Design the floor, end walls and stepped chin of an outdoor robot's hull; 60 a year.

Datum: x forward from mid-length, y from the centre line, z from the ground.

- Outer line (x, z): (-590, 465), (-590, 130), (590, 130), (590, 244), (705, 244), (705, 356). Aluminium side plates close it, outer faces at y ±273.5.
- Frame: M6 screws at x ±225, y ±185.
- Floor openings for motors, 390 x 150 or more, at x ±440, long side across. Covers are 440 x 196, each on twelve 7.1 mm bosses.
- Front bumper: M8 rivet nuts (11 mm) at x 624 and 688, y ±225. Rear: M8 bolts at y ±80 and ±235, z 225.5, taking a 250 N push.
- At z 300: 21.5 mm sensors at y ±235 on both ends; loudspeakers at y ±47.5 in front, each on two M4 screws (28 mm to the robot's right and 28 down, 28 mm to its left and 28 up); a charging plate in the middle behind, M4 screws at y ±60, leads through its middle.
- Safety edges: leads through 12 mm holes at x ±590, y 0, z 225.5. The front edge is glued to the wall over its hole.
- Splash and stones. Water inside must run out.

All the bends run across the hull, so floor, walls and chin can be one blank with four parallel 90 degree folds. That leaves no seam across the hull at the floor's front and rear edges, where water and stones hit. I take 2 mm 5052-H32, which folds and welds well and suits the aluminium sides.

The long edges are set back 2 mm from the hull's outer faces, so pan and sides meet corner to corner for an outside weld. Paint follows after welding.

The laser cuts every hole in the flat. The floor openings are 400 x 156 mm with 8 mm corners, which leaves a 20 mm rim under each cover for a seal and the bosses. Four 8 mm drains lie near the floor's corners. They don't empty the two openings: each cover lies 4 mm below the floor's upper face (2 mm of sheet, 2 mm of squeezed seal) and without a drain of its own would hold up to 0.25 l of water. No hole in the pan reaches that low, so I ask the covers' designer for an 8 mm drain in the middle of each floor cover. The same cover also closes the battery's opening in the hull's side; that one stays without a drain, to keep splash out. Each loudspeaker gets five slots of 44 x 3 mm, narrow enough to keep stones out. The sensors have 22 mm ports.

The model, in FreeCAD:

```python
"""Tub pan. Here x runs to the rear, against the brief's datum: the chin is at -x."""

import FreeCAD as App
import Part
from FreeCAD import Vector
from math import ceil, sqrt

SHEET = 2
BEND_RADIUS = 2
CLEARANCE = {3: 3.4, 4: 4.5, 5: 5.5, 6: 6.6, 8: 9, 10: 11}
BOSS_HOLE = 7.1
TUB_X, TUB_Y, BELLY_Z, TUB_TOP = 590, 273.5, 130, 465
CHIN_X, CHIN_Z, CHIN_TOP = -705, 244, 356
BUMPER_HEIGHT = 33
BUMPER_BOLT_Y = 225
BUMPER_BOLT_X = -656
GUIDE_NUT_HOLE = 11
POST_PITCH = 95
SPEAKER_Y, SONAR_Y, SOUND_Z = POST_PITCH / 2, 235, 300
BEAM_X = 225
BELLY_SCREW_Y = 185
TUB_HATCH_SIZE = (440, 196)
BELLY_HATCH_X = 440
HATCH_LAP = 20
HATCH_PITCH = 120
GROMMET_HOLE = 12
UP, REARWARD, FORWARD = Vector(0, 0, 1), Vector(1, 0, 0), Vector(-1, 0, 0)
SIDES = (-1, 1)


def four(x, y, z=0):
    """Places at the corners of a rectangle."""
    return [Vector(i * x, j * y, z) for i in SIDES for j in SIDES]


def holes(spots, d, way):
    """Cutters for holes through the sheet, from spots on its outer face along way."""
    return [Part.makeCylinder(d / 2, 3 * SHEET, spot - way * SHEET, way) for spot in spots]


def fold(line, width):
    """Sheet metal feature: a closed section of (x, z, radius) with square corners, extruded across the robot."""
    points = [Vector(x, -width / 2, z) for x, z, r in line]
    bends = []
    for k, (x, z, r) in enumerate(line):
        corner = points[k]
        before = (points[k - 1] - corner).normalize()
        after = (points[(k + 1) % len(points)] - corner).normalize()
        middle = corner + (before + after) * (r * (1 - sqrt(0.5)))
        bends.append((corner + before * r, middle, corner + after * r, r))
    edges = []
    for bend, following in zip(bends, bends[1:] + bends[:1]):
        start, middle, end, r = bend
        if r:
            edges.append(Part.Arc(start, middle, end).toShape())
        edges.append(Part.LineSegment(end, following[0]).toShape())
    return Part.Face(Part.Wire(edges)).extrude(Vector(0, width, 0))


def slot(y, z, length, height):
    """Cutter for a slot through the chin, long in y."""
    x, r = CHIN_X - SHEET, height / 2
    h = length / 2 - r
    a, b = Vector(x, y - h, z - r), Vector(x, y + h, z - r)
    c, d = Vector(x, y + h, z + r), Vector(x, y - h, z + r)
    wire = Part.Wire([
        Part.LineSegment(a, b).toShape(),
        Part.Arc(b, Vector(x, y + h + r, z), c).toShape(),
        Part.LineSegment(c, d).toShape(),
        Part.Arc(d, Vector(x, y - h - r, z), a).toShape(),
    ])
    return Part.Face(wire).extrude(Vector(3 * SHEET, 0, 0))


def hatch_screws(size):
    """Places round the rim of a hatch, close enough to keep its gasket squeezed between them."""
    (length, nx), (width, ny) = ((side - HATCH_LAP, ceil((side - HATCH_LAP) / HATCH_PITCH)) for side in size)
    return [Vector(width * (j / ny - 0.5), length * (i / nx - 0.5), 0)
            for i in range(nx + 1) for j in range(ny + 1) if i in (0, nx) or j in (0, ny)]


def hatch_opening(place, size):
    """Cutters for a belly hatch, its length across the robot."""
    length, width = (side - 2 * HATCH_LAP for side in size)
    opening = Part.makeBox(width, length, 3 * SHEET, place - Vector(width / 2, length / 2, SHEET))
    opening = opening.makeFillet(8, [e for e in opening.Edges if e.BoundBox.ZLength > SHEET])
    return [opening] + holes([place + spot for spot in hatch_screws(size)], BOSS_HOLE, UP)


OUTER_RADIUS = BEND_RADIUS + SHEET
TUB_LINE = [
    # outer face, from the top of the rear to the top of the chin
    (TUB_X, TUB_TOP, 0),
    (TUB_X, BELLY_Z, OUTER_RADIUS),
    (-TUB_X, BELLY_Z, OUTER_RADIUS),
    (-TUB_X, CHIN_Z, BEND_RADIUS),
    (CHIN_X, CHIN_Z, OUTER_RADIUS),
    (CHIN_X, CHIN_TOP, 0),
    # inner face, back again
    (CHIN_X + SHEET, CHIN_TOP, 0),
    (CHIN_X + SHEET, CHIN_Z + SHEET, BEND_RADIUS),
    (-TUB_X + SHEET, CHIN_Z + SHEET, OUTER_RADIUS),
    (-TUB_X + SHEET, BELLY_Z + SHEET, BEND_RADIUS),
    (TUB_X - SHEET, BELLY_Z + SHEET, BEND_RADIUS),
    (TUB_X - SHEET, TUB_TOP, 0),
]
SPEAKERS = [Vector(CHIN_X, side * SPEAKER_Y, SOUND_Z) for side in SIDES]
SPEAKER_SCREWS = [Vector(0, side * 28, -side * 28) for side in SIDES]
FRONT_SONARS = [Vector(CHIN_X, side * SONAR_Y, SOUND_Z) for side in SIDES]
REAR_SONARS = [Vector(TUB_X, side * SONAR_Y, SOUND_Z) for side in SIDES]
DOCK = Vector(TUB_X, 0, SOUND_Z)
DOCK_SCREWS = [Vector(0, side * 60, 0) for side in SIDES]
BUMPER_BOLTS = [Vector(BUMPER_BOLT_X, 0, CHIN_Z) + spot for spot in four(32, BUMPER_BOLT_Y)]
EDGE_Z = CHIN_Z - BUMPER_HEIGHT / 2 - 2
REAR_BUMPER_BOLTS = [Vector(TUB_X, y, EDGE_Z) for y in (-235, -80, 80, 235)]
TUB_HATCHES = [Vector(way * BELLY_HATCH_X, 0, BELLY_Z) for way in SIDES]
EDGE_LEAD = Vector(TUB_X, 0, EDGE_Z)
FRONT_EDGE = Vector(-TUB_X, 0, EDGE_Z)

# the pan fits between the side sheets
pan = fold(TUB_LINE, 2 * (TUB_Y - SHEET))

# fixings, drains, speaker grilles and sensor ports
cutters = holes(four(BEAM_X, BELLY_SCREW_Y, BELLY_Z), CLEARANCE[6], UP)
cutters += holes(four(TUB_X - 30, TUB_Y - 30, BELLY_Z), 8, UP)
cutters += holes(BUMPER_BOLTS, GUIDE_NUT_HOLE, UP)
cutters += holes(REAR_BUMPER_BOLTS, CLEARANCE[8], FORWARD)
cutters += holes([EDGE_LEAD], GROMMET_HOLE, FORWARD)
cutters += holes([FRONT_EDGE], GROMMET_HOLE, REARWARD)
cutters += holes(FRONT_SONARS, 22, REARWARD)
cutters += holes(REAR_SONARS + [DOCK], 22, FORWARD)
cutters += holes([DOCK + spot for spot in DOCK_SCREWS], CLEARANCE[4], FORWARD)
cutters += holes([at + spot for at in SPEAKERS for spot in SPEAKER_SCREWS], CLEARANCE[4], REARWARD)
cutters += [slot(at.y, at.z + 8 * k, 44, 3) for at in SPEAKERS for k in range(-2, 3)]
for place in TUB_HATCHES:
    cutters += hatch_opening(place, TUB_HATCH_SIZE)

result = pan.cut(cutters)
Part.show(result)
```
